An RF coil round a clear guard tube must keep its turns evenly spaced. One strip above it and one below do this, and should be the same part. Measure from the coil's axis and from the midplane between its two supports.
- Supports: inner faces 80 mm apart. Each has slots above and below, 3.2 wide and 8.5 deep, that take a part reaching out to radius 51.
- Coil: 9.5 turns at 7.5 pitch and 47 mean radius, in sleeving 3.5 mm thick. It first crosses the top 35.6 mm in front of the midplane, and the bottom 31.9 mm in front.
- Guard tube: 90 mm across, with 0.5 mm play in any direction.
- The coil weighs about 1.5 N, carries several hundred volts at 8.8 MHz and gets warm.
- Space is free out to radius 65.
- 800 strips a year.

G10 insulates at radio frequency and stays stiff at 3 mm, even with narrow teeth. Outline and notches are milled from sheet in one set-up.

Ten notches of 3.7 mm follow the 7.5 mm pitch, with 0.1 mm to spare on each side of the sleeving. They open toward the axis, so the strip is simply lowered onto the finished coil. The teeth between them are 3.8 mm wide, and a 6 mm back joins them.

The row is shifted by 1.9 mm, a quarter of the pitch, from the strip's middle. Turned end for end, the same strip is then half a pitch further along, which is just where the turns cross on the opposite side. One notch stays empty below.

Tenons 8 mm long enter the supports, and the shoulders between them are 80 mm apart and set the supports' distance. Small reliefs in the corners let those shoulders seat flat. The inner edge, at radius 45.5, allows for the tube's play.

CAD program (build123d, mm):

```python
"""Coil strip. A comb that spaces the turns and keeps them on the guard tube; the lower one is the upper one turned end for end"""

import math
from build123d import *

COIL_R = 47
COIL_PITCH = 7.5
COIL_TURNS = 9.5
COIL_SLEEVE_D = 3.5
SUPPORT_X = (27.5, 122.5)
SUPPORT_T = 15
GUARD_D = 90
GUARD_PLAY = 0.5
COMB_T, COMB_R, COMB_NOTCH, TENON_R, TENON_L = 3, (GUARD_D / 2 + GUARD_PLAY, 55), COIL_SLEEVE_D + 0.2, 51, 8
COMB_L = SUPPORT_X[1] - SUPPORT_X[0] - SUPPORT_T

inner, outer = COMB_R
with BuildPart() as strip:
    with BuildSketch():
        with Locations((0, inner)):
            Rectangle(COMB_L, outer - inner, align=(Align.CENTER, Align.MIN))
            Rectangle(COMB_L + 2 * TENON_L, TENON_R - inner, align=(Align.CENTER, Align.MIN))
        with Locations((0, TENON_R + 0.7)):
            with GridLocations(COMB_L + 1.4, 0, 2, 1):
                Circle(1.1, mode=Mode.SUBTRACT)  # corner reliefs
        with Locations((-COIL_PITCH / 4, COIL_R)):
            with GridLocations(COIL_PITCH, 0, math.ceil(COIL_TURNS), 1):
                Circle(COMB_NOTCH / 2, mode=Mode.SUBTRACT)
                Rectangle(COMB_NOTCH, COIL_R - inner, align=(Align.CENTER, Align.MAX), mode=Mode.SUBTRACT)
    extrude(amount=COMB_T / 2, both=True)

result = strip.part
```
